- Covers the belt drive on top of a machining head against spray and fingers. Two flat end plates close it, front and rear.
- Datum: the upper face of the head's top plate, at the ball screw's axis.
- The screw's end stands 40 high. Pulleys of 51 mm diameter sit on it and on a motor shaft 112.5 behind.
- The motor's fixing nuts reach 155 behind the datum.
- Screw heads, 13 mm in diameter and 8 high, stand 95 to each side, 40 behind.
- The top plate is 128 wide to each side, but only 100 further than 60 in front of the datum. An air cylinder begins 103 in front.
- It comes off for belt service. 240 a year.

The widest things to cover are not the pulleys but the screw heads at 95, which reach out to 101.5. An inside half-width of 106 clears them by 4.5 mm. Outside that, a flat foot runs to 128, flush with the top plate, and takes four M5 screws from above. So the hood lifts straight off.

Front to rear the arch runs from 56 in front of the datum to 168 behind. With its end plate it stops just before the plate narrows, so the foot always has metal under it, and the motor's nuts stay inside.

It is 70 high and leaves 28 mm above the screw's end. One 2 mm DC01 sheet with four bends makes it: tight ones at the feet, and an outside radius of 12 along the upper edges. Leaving the ends open keeps it a plain bent section; the end plates are welded on before painting.

The model, in CadQuery:

```python
"""Hood. Origin on the top plate, 30 behind the ball screw's axis; y runs to the rear, z up."""

import cadquery as cq

SIDES = (-1, 1)
CLEAR = {3: 3.4, 4: 4.5, 5: 5.5, 6: 6.6, 8: 9, 12: 13.5}
SHEET = 2  # all covers
CARRIAGE_HALF = 128
HOOD_R = 12  # of its upper edges
HOOD_HALF, HOOD_H, HOOD_Y, HOOD_SCREWS = 108, 70, (-88, 140), [(s * 121, y) for s in SIDES for y in (-60, 110)]

half = [(CARRIAGE_HALF, 0), (HOOD_HALF - SHEET, 0), (HOOD_HALF - SHEET, HOOD_H - SHEET)]
outer = [(CARRIAGE_HALF, SHEET), (HOOD_HALF, SHEET), (HOOD_HALF, HOOD_H)]
section = outer + [(-x, z) for x, z in outer[::-1]] + [(-x, z) for x, z in half] + half[::-1]

hood = (
    cq.Workplane("XZ", origin=(0, HOOD_Y[0] + SHEET, 0))
    .polyline(section)
    .close()
    .extrude(-(HOOD_Y[1] - HOOD_Y[0] - 2 * SHEET))
)

# Bends: the hollow side of each first, so that the sheet never gets cut through
middle = sum(HOOD_Y) / 2
for (x, z), radius in (
    (half[2], HOOD_R - SHEET),
    (outer[2], HOOD_R),
    (outer[1], SHEET),
    (half[1], 2 * SHEET),
):
    for s in SIDES:
        hood = hood.edges(cq.selectors.NearestToPointSelector((s * x, middle, z))).fillet(radius)

screws = cq.Workplane("XY").pushPoints(HOOD_SCREWS).circle(CLEAR[5] / 2).extrude(SHEET)

result = hood.cut(screws)
```
